The boom of a hand brace is tilted by a strut whose length a therapist changes with finger and thumb while the brace is worn. This is the piece that is turned.

- It joins two M4 × 0.7 rods, one threaded right-hand and one left-hand. Each is 44 mm from eye to tip, threaded over the last 25 mm.
- The eyes must come as close as 88.3 mm and as far apart as 121.2 mm, with at least 6 mm of each thread engaged.
- Load: 36 N of compression, also while turning. The setting must hold by itself.
- The shop has no left-hand M4 tap. A knurled left-hand bush, 5.5 mm outside and 8 mm long, can be bought.
- Handled daily, with damp hands.
- Quantity: 3,000 a year.

The rods fix the length. With the eyes 121.2 mm apart their tips are 33.2 mm apart, so a 46 mm body holds 6.4 mm of each. With the eyes at 88.3 mm the tips almost meet in the middle, and the ends of the body still lie on thread.

I turn it from 6061 bar. One half is tapped M4 right through to the middle. The other is bored 4.2 mm to clear the rod, then 5.5 mm over the last 8 mm for the left-hand bush. The wall round the bush is about 0.8 mm just inside the bore's chamfer, enough for a light press fit.

Under 36 N the two threads need about 40 N mm. At a diameter of 8.5 mm that is some 9 N between finger and thumb, so three knurled bands are enough, parted by two shallow grooves. Cones 8 mm long bring the ends down to 7 mm. The M4 lead angle of 3.6° holds the setting. Nickel plating stands the handling.

CAD program (build123d, mm):

```python
"""Turnbuckle body. The turnbuckle's body: three knurled bands between two cones; tapped M4 below, bored for the left-hand bush above."""

from build123d import *

M4 = 4
BARREL_L, BARREL_D, BARREL_END_D, CONE_L, BAND_L, GROOVE_W, GROOVE_D = 46, 8.5, 7, 8, 10, 1, 7.5
BUSH_D = 5.5
BUSH_L = 8
ROD_CLEAR = 4.2

end = BARREL_L / 2
with BuildPart() as barrel:
    with BuildSketch(Plane.XZ):
        Polygon((M4 / 2, 0.4 - end), (M4 / 2 + 0.4, -end), (BARREL_END_D / 2, -end), (BARREL_D / 2, CONE_L - end), (BARREL_D / 2, end - CONE_L),
                (BARREL_END_D / 2, end), (BUSH_D / 2 + 0.2, end), (BUSH_D / 2, end - 0.2), (BUSH_D / 2, end - BUSH_L), (ROD_CLEAR / 2, end - BUSH_L),
                (ROD_CLEAR / 2, 0), (M4 / 2, 0), align=None)
        with Locations((GROOVE_D / 2, BAND_L / 2), (GROOVE_D / 2, -BAND_L / 2)):
            Rectangle(BARREL_D, GROOVE_W, align=(Align.MIN, Align.CENTER), mode=Mode.SUBTRACT)
    revolve(axis=Axis.Z)

result = barrel.part
```
